- Keeps water out of a cabinet where a switch handle's frame sits on the door: IP65, 10,000 a year.
- Datum: the handle's axis.
- Door: flat sheet with a 40 mm hole and four 4 mm screw holes on a 68 mm square.
- Frame: 90 mm square. Four studs, 7 across, stand on the same 68 mm square and hold the frame's back 2 mm off the door.
- The frame's bearing ends in a flat ring, 42.7 inside and 46 outside. The seal is needed under this ring and round the studs.
- Water can get into the frame's hollow from the front, and must run out at its corners. The hollow is 85 mm square, with corners of radius 1.5.
- A driver, 36 across, turns in the middle hole. Its flange, 42.2 across, turns inside the bearing's ring, 0.4 mm in front of the frame's back.

The gap is fixed at 2 mm, so the gasket only has to be thicker and soft. A 3 mm sheet of closed-cell EPDM foam is squeezed by a third, and its closed cells do not soak up water. One thickness and plain holes suit a steel-rule die.

- **Middle hole:** 43 mm, 3 more than the door's. It clears the driver's 36 mm body by 3.5 mm and the flange by 0.4 mm all round, and keeps 1.5 mm of foam under the ring. A hole of 40 mm, like the door's, would leave 1.35 mm of foam inside the sealing ring. Nothing squeezes that foam, so it could rise 1 mm past the frame's back, and the flange, only 0.4 mm away, would rub on it.
- **Stud holes:** 6.7 mm for studs of 7, so the foam grips them and closes the way to the screw holes.
- **Outline:** 89.5 mm square, which keeps the edge just inside the frame.
- **Corners:** a radius of 18 mm leaves the frame's inner corners open by 3.7 mm, so that the frame drains, and still leaves 4.4 mm of foam outside the stud holes. A radius of 10 mm would open the corners by only about 0.3 mm. Water stands in so narrow a slit, and the spread of the squeezed foam or the die's tolerance can shut it.

The part in FreeCAD (millimetres):

```python
"""Gasket. Closed-cell EPDM. It seals under the frame's bearing ring and round the four studs; the frame drains at its corners."""

import FreeCAD as App
import Part
from FreeCAD import Vector

FRAME = 90
GASKET_T = 3
STUD_D = 7
DOOR_HOLES = 68
MIDDLE_HOLE = 43  # clears the driver's flange, 42.2 across
CORNER_R = 18  # opens the frame's inner corners, to drain it
CENTRE = [(0, 0)]


def four(x, y, about=(0,)):
    """A place and its mirror images, about each of the given x."""
    return sorted({(x0 + i * x, j * y) for x0 in about for i in (1, -1) for j in (1, -1)})


def holes(shape, places, d, z0, z1):
    return shape.cut([Part.makeCylinder(d / 2, z1 - z0, Vector(x, y, z0)) for x, y in places])


DOOR_SCREWS = four(DOOR_HOLES / 2, DOOR_HOLES / 2)

side = FRAME - 0.5
gasket = Part.makeBox(side, side, GASKET_T, Vector(-side / 2, -side / 2, 0))
corners = [e for e in gasket.Edges if abs(e.BoundBox.ZLength - GASKET_T) < 0.01]
gasket = gasket.makeFillet(CORNER_R, corners)
gasket = holes(gasket, CENTRE, MIDDLE_HOLE, 0, GASKET_T)
gasket = holes(gasket, DOOR_SCREWS, STUD_D - 0.3, 0, GASKET_T)

result = gasket
Part.show(result)
```
